Two sensors watch a cam on a press's shaft from a shelf on top of a steel post. The post needs a base by which it can be screwed to the tray below and taken off again.

Places are from the post's axis.
- Post: square tube, 38.1 mm outside, 3 mm wall, S235, cut to suit. The shelf's underside is 539 mm above the tray.
- Tray: 12.7 mm steel plate, with an M8 thread 37 mm to the left and one 37 mm to the right. Cap screws have heads 13 mm across.
- Room: the hood's back wall is 23 mm to the rear; to the right, a 22 mm hole in the tray for the sensors' cables begins at 54 mm and must stay open, and an air valve begins at 80 mm.
- Load: shelf, two sensors of 33 g each and a tied air hose, shaken by 160 strokes a minute.
- The sensors stand 1.2 mm from the cam.
- Indoors, some oil mist. Sixty a year.

The load is small, so this is a flat plate that the post is welded to. I laser-cut it from 6.35 mm S235, which welds readily to the tube, and paint it after welding.

It is 44 mm wide. That leaves a ledge of about 3 mm in front of and behind the tube for the weld, and 1 mm to the hood's back wall. It could hardly be wider.

Sideways there is room, so it is 100 mm long and both screws stand clear of the tube: 37 - 19 - 6.5 leaves 11.5 mm between the tube and a screw's head, enough for the key. Beyond each hole 8.5 mm of plate remain.

The holes are 9 mm for M8. Their 0.5 mm of play all round lets the fitter shift the post until the sensors stand under their cam tracks. The corners have a 5 mm radius, and there is a 20 mm hole in the middle, inside the tube.

CAD program (FreeCAD, mm):

```python
"""Post foot."""

import FreeCAD as App
import Part
from FreeCAD import Vector

Z = Vector(0, 0, 1)
SIDES = (-1, 1)  # right, left
PLATE_6 = 6.35


def drill(piece, starts, way, d, depth):
    return piece.cut([Part.makeCylinder(d / 2, depth, start, way) for start in starts])


plate = Part.makeBox(44, 100, PLATE_6, Vector(-44 / 2, -100 / 2, 0))
corners = [e for e in plate.Edges if e.BoundBox.ZLength > PLATE_6 / 2]
plate = plate.makeFillet(5, corners)

plate = drill(plate, [Vector(0, s * 37, 0) for s in SIDES], Z, 9, PLATE_6)
plate = drill(plate, [Vector(0, 0, 0)], Z, 20, PLATE_6)

result = plate
Part.show(result)
```
